Ballast tank for the port side of a submersible's snout, to hold at least 35 litres. Sizes in mm: x forward, y to port, z up from the hull's axis.
- It is fixed to an upright plate, outer face at y = 53, by M8 screws at (x, z) = (1000, 640), (1340, 655) and (1400, 400).
- Behind it is the hull's round head, 600 radius about x = 730.
- Outboard, at z = 550, the fairing's inside lies at about y = 529 at x = 790 and y = 259 at x = 1480.
- A flood lamp, an oval 330 by 160, has its back centred at (1130, 380, 380), on a short post from the head.
- A vent fitting, 24 across, sits on top at (x, y) = (1370, 105); water enters below at (1345, 105).
- The bottom is always open to the sea, so pressure stays balanced.
- Salt water, -10 to 40 °C; two a year.

The space is an odd wedge between a plate, a ball, a lamp and a curved skin, and a plain box would waste most of it. Rotational moulding makes such a hollow in one piece, without seams, in a mould that needn't stand pressure. HDPE suits the process and sea water.

With balanced pressure a 6 mm wall is enough. The process wants an even wall and soft corners, so the end edges have 15 mm radii outside, and the lip round the head 40 mm. The back is flat, at y = 54.5, which leaves 1.5 mm for the flanges of the rivet nuts that take the three screws. The after end is hollowed to clear the head by 10 mm. Below its shoulder the outer side slants inboard, away from the lamp.

That leaves about 40 litres, to be measured on the first moulding. Afterwards it is drilled: 24 mm for the vent, 40 mm for flooding, and three 11 mm holes.

CAD program (CadQuery, mm):

```python
"""Port bow tank."""

from math import cos, radians, sin, sqrt
import cadquery as cq

HULL_R = 600
BOW_X = 730  # girth seam
GIRDER_Y = 53
BOW_TANK = ((3, -38, -119, -129), (1480, 672, 190, 83), (780, 683, 635, 40))
TANK_WALL, TANK_CORNER, TANK_ROUND, TANK_LIP, TANK_CLEAR, FLOOD_HOLE_D = 6, 30, 15, 40, 10, 40
BOW_TANK_SCREWS = ((1000, 640), (1340, 655), (1400, 400))
BOW_VENT, BOW_FLOOD = (1370, 105), (1345, 105)
RIVET_NUT_D = 11
RIVET_FLANGE_T = 1.5
TANK_BOSS_D = 24
TANK_Y = GIRDER_Y + RIVET_FLANGE_T
Y, Z = cq.Vector(0, 1, 0), cq.Vector(0, 0, 1)


def polar(r, angle, centre=(0, 0)):
    return centre[0] + r * cos(radians(angle)), centre[1] + r * sin(radians(angle))


def drill(d, point, outward):
    """A cutter through the wall at that point."""
    return cq.Workplane(obj=cq.Solid.makeCylinder(d / 2, 20, point + outward * 5, outward * -1))


def tank_section(headings, x, top, crown, shoulder, depth):
    """The side's radius is the one that closes it."""
    turns = (90, *headings, -270)
    widths = [sin(radians(a)) - sin(radians(b)) for a, b in zip(turns, turns[1:])]
    side = -(TANK_CORNER * (widths[0] + widths[4]) + crown * widths[1] + shoulder * widths[2]) / widths[3]
    point = (TANK_Y + depth, top)
    outline = cq.Workplane("YZ", origin=(x, 0, 0)).moveTo(*point)
    for radius, a, b in zip((TANK_CORNER, crown, shoulder, side, TANK_CORNER), turns, turns[1:]):
        r = radius - depth
        centre = polar(r, a - 90, point)
        point = polar(r, b + 90, centre)
        outline = outline.threePointArc(polar(r, (a + b) / 2 + 90, centre), point)
    return outline.close().val()


def head_room(head_x, end_x, depth):
    """What a tank that ends at end_x leaves free round the head about head_x."""
    reach = end_x - head_x + TANK_CLEAR + depth
    r, lip = HULL_R + TANK_CLEAR + depth, TANK_LIP - depth
    lip_x = reach + lip
    lip_y = -sqrt((r + lip) ** 2 - lip_x**2)
    return (
        cq.Workplane("XY", origin=(head_x, 0, 0))
        .moveTo(reach - 2 * HULL_R, 0)
        .lineTo(reach - 2 * HULL_R, -2 * HULL_R)
        .lineTo(reach, -2 * HULL_R)
        .lineTo(reach, lip_y)
        .tangentArcPoint((lip_x * r / (r + lip), lip_y * r / (r + lip)), relative=False)
        .threePointArc(polar(r, -45), (r, 0))
        .close()
        .revolve(360, (0, 0), (1, 0))
    )


def tank_body(tank, head_x, depth=0):
    """The port tank, so deep under its outer face; the inside shifts toward the wide end, which keeps the slanted walls as thick as the rest."""
    headings, far, near = tank
    sections = [tank_section(headings, x - 0.3 * depth, *row, depth) for x, *row in (far, near)]
    body = cq.Workplane(obj=cq.Solid.makeLoft(sections, True)).cut(head_room(head_x, near[0], depth))
    if depth:
        body = body.cut(
            cq.Workplane("YZ", origin=(far[0] - depth, 0, 0)).rect(4 * HULL_R, 4 * HULL_R).extrude(4 * depth)
        )
    ends = body.faces("|X").vals() + body.faces("%SPHERE").vals() + body.faces("%TORUS").vals()
    edges = [edge for face in ends for edge in face.Edges()]
    rims = [edge for edge in edges if sum(edge.isSame(other) for other in edges) == 1]
    return body.newObject(rims).fillet(TANK_ROUND - depth)


def tank_port(body, start, along):
    """Where a ray first meets the tank, and the outward normal there."""
    solid = body.val()
    face = solid.facesIntersectedByLine(start, along)[0]
    chord = cq.Edge.makeLine(start, start + along * 1000).intersect(solid)
    point = min((v.Center() for v in chord.Vertices()), key=lambda p: (p - start).Length)
    return point, face.normalAt(point)


outer = tank_body(BOW_TANK, BOW_X)
inner = tank_body(BOW_TANK, BOW_X, TANK_WALL)
vent = tank_port(outer, cq.Vector(*BOW_VENT, 900), Z * -1)
flood = tank_port(outer, cq.Vector(*BOW_FLOOD, 0), Z)

result = outer.cut(inner).cut(drill(TANK_BOSS_D, *vent)).cut(drill(FLOOD_HOLE_D, *flood))
for x, z in BOW_TANK_SCREWS:
    result = result.cut(drill(RIVET_NUT_D, cq.Vector(x, TANK_Y, z), Y * -1))
```
